The shaft on which a robot's upper arm swings, through 125° at about 11°/s. Measure y from the robot's centre plane, left positive.

It turns in two bronze bushes, bore 19.05, seated in side plates between |y| = 104 and 110. The arm's two hubs, also bored 19.05, sit at |y| = 72 to 86, and the drive gear at y = 57 to 72. All have keyways for 4.76 mm square keys. Gear and left hub are bolted together, so the keys only share the torque.

The gear's teeth push sideways with 2,150 N at y = 64.5.

On the right, a cap held by an M6 screw must stop the shaft from sliding left, with a little play. On the left, a sensor's 6.35 mm spindle reaches in to y = 110.8 and must turn with the shaft. The sensor's fixed bush begins at y = 123.5.

Make one.

The bushes and hubs all have the same bore, so the shaft is one plain diameter, 19.0 mm, which leaves 0.05 mm to run. It is turned from C45 and is 228.4 mm long.

The gear's push bends it by 2,150 × 171.5 × 42.5 / 214 = 73,000 N mm. At the keyseat the section modulus is about 580 mm³, so the stress is near 125 MPa, well within C45 without hardening.

Two keyseats, 22 mm long, are centred at y = ±74. The left key spans the joint between gear and hub, so one key serves both.

The right end stands 0.4 mm outside the side plate, which gives the cap its play, and is tapped M6. The left end stops at y = 118, 5.5 mm short of the sensor's bush. A 6.4 mm bore takes the spindle, and an M3 cross hole at y = 114 locks it.

The model, in build123d:

```python
"""Shoulder shaft. It lies along z, which is the brief's y: z = 0 is the robot's centre plane, and +z points left."""

import math
from build123d import *

def sin(degrees):
    return math.sin(math.radians(degrees))


def cos(degrees):
    return math.cos(math.radians(degrees))


def tan(degrees):
    return math.tan(math.radians(degrees))


def polar(radius, degrees, x=0.0, y=0.0):
    return x + radius * cos(degrees), y + radius * sin(degrees)


SIDES = (-1, 1)
X = Vector(1, 0, 0)
Z = Vector(0, 0, 1)
PITCH = {3: 0.5, 4: 0.7, 5: 0.8, 6: 1.0, 8: 1.25}
CHAMFER = 0.5
KEY = 4.76
KEY_PROUD = 2.06
KEY_L = 22
RUNNING = 0.05
END_PLAY = 0.4
SHOULDER_D = 19.05
BOX_Y = 104
BOX_SIDE_T = 6
BOX_OUT = BOX_Y + BOX_SIDE_T
SHOULDER_KEY_Y = 74
POT_SHAFT = 6.35
POT_STUB = 8
features = []  # a record of each feature and its sizes; the solid does not depend on it


def feature(kind, **sizes):
    features.append(dict(kind=kind, **sizes))


def rounded(corners, radius=0.0):
    """A face through corners (x, y) or (x, y, its own radius)."""
    spots = [Vector(c[0], c[1]) for c in corners]
    ends, edges = [], []
    for k, (corner, here) in enumerate(zip(corners, spots)):
        r = corner[2] if len(corner) > 2 else radius
        back, on = (spots[k - 1] - here).normalized(), (spots[(k + 1) % len(spots)] - here).normalized()
        half = back.get_angle(on) / 2
        ends.append((here + back * r / tan(half), here + on * r / tan(half)))
        if r:
            edges.append(Edge.make_three_point_arc(ends[-1][0], here + (back + on).normalized() * (r / sin(half) - r), ends[-1][1]))
    edges += [Edge.make_line(a[1], b[0]) for a, b in zip(ends, ends[1:] + ends[:1]) if (a[1] - b[0]).length > 1e-6]
    face = Face(Wire(edges))
    return face if face.normal_at().Z > 0 else -face


def drill(d, spots, depth, way=-Z, blind=False, tap=False, ream=False, sink=0, pitch=None, together=False):
    """Holes from the spots along way. A blind one ends in the drill's point, a tapped one three pitches past its thread.
    together: they are drilled and reamed through this piece and its mate at once."""
    pitch = pitch or (PITCH[d] if tap else 0)
    core = round((d - pitch) * 20) / 20 if tap else d
    deep = depth + 3 * pitch * blind
    section = [(0, 0), *([(sink / 2, 0), (d / 2, (sink - d) / 2)] if sink else [(d / 2, 0)]), (d / 2, depth)]
    section += [(core / 2, depth), (core / 2, deep)] if blind and tap else []
    section += [(0, deep + blind * core / 2 / tan(59))]
    tool = Solid.revolve(Plane.XZ * rounded(section), 360, Axis.Z)
    add([Plane(spot, z_dir=way) * tool for spot in spots], mode=Mode.SUBTRACT)
    feature("holes", d=d, core=core, spots=[Vector(s) for s in spots], way=way, depth=depth, deep=deep, blind=blind, pitch=pitch, ream=ream, sink=sink, together=together)


def drill_round(d, radius, z, angles, depth, **how):
    """Holes toward the Z axis."""
    for angle in angles:
        drill(d, [(*polar(radius, angle), z)], depth, -Vector(*polar(1, angle)), **how)


def oblong(length, width):
    return rounded([(s * length / 2, t * width / 2) for s, t in ((-1, -1), (1, -1), (1, 1), (-1, 1))], width / 2)


def centred(middle, length):
    return middle - length / 2, middle + length / 2


def slots(spans, width, along, up, top, depth):
    """Round-ended slots along an axis, cut down from the height top."""
    tools = []
    for a, b in spans:
        face = Plane(along * (a + b) / 2 + up * top, x_dir=along, z_dir=up) * oblong(b - a, width)
        tools.append(Solid.extrude(face, -up * depth))
    add(tools, mode=Mode.SUBTRACT)
    feature("slots", spans=spans, width=width, along=along, up=up, top=top, depth=depth)


def stepped(start, steps, outward, sharp):
    """The line (r, z) of steps (diameter, up to z), with its outer corners chamfered."""
    line = []
    for k, (d, end) in enumerate(steps):
        begin = steps[k - 1][1] if k else start
        for z, other, way in ((begin, steps[k - 1][0] if k else None, 1), (end, steps[k + 1][0] if k + 1 < len(steps) else None, -1)):
            rise = 9 if other is None else (d - other) * outward / 2
            size = 0 if d in sharp or rise < 1 else CHAMFER
            line += [(d / 2 - outward * size, z), (d / 2, z + way * size)][::way] if size else [(d / 2, z)]
    return line


def turned(start, outside, bore=(), sharp=()):
    """A turned piece about Z: outside and bore are steps (diameter, up to z). A bore of diameter 0 is solid."""
    outer = stepped(start, outside, 1, sharp)
    inner = stepped(start, bore or [(0, outside[-1][1])], -1, (0, *sharp))
    revolve(Plane.XZ * rounded(outer + inner[::-1]), Axis.Z)
    feature("turned", outer=outer, inner=inner, outside=outside, bore=bore)


def keyseat(d, z, length=KEY_L, key=KEY, proud=KEY_PROUD):
    slots([centred(z, length)], key, Z, X, d / 2, key - proud)


def shaft_ends(d, start, end):
    """The cap's screw in one end; the potentiometer's shaft and its set screw in the other."""
    drill(6, [(0, 0, start)], 13, Z, blind=True, tap=True)
    drill(POT_SHAFT + 0.05, [(0, 0, end)], 11, blind=True)
    drill_round(3, d / 2, end - POT_STUB / 2, [0], d / 2 - 1, tap=True)


start, end = -BOX_OUT - END_PLAY, BOX_OUT + POT_STUB
with BuildPart() as shaft:
    turned(start, [(SHOULDER_D - RUNNING, end)])
    for s in SIDES:
        keyseat(SHOULDER_D, s * SHOULDER_KEY_Y)
    shaft_ends(SHOULDER_D, start, end)

result = shaft.part
```
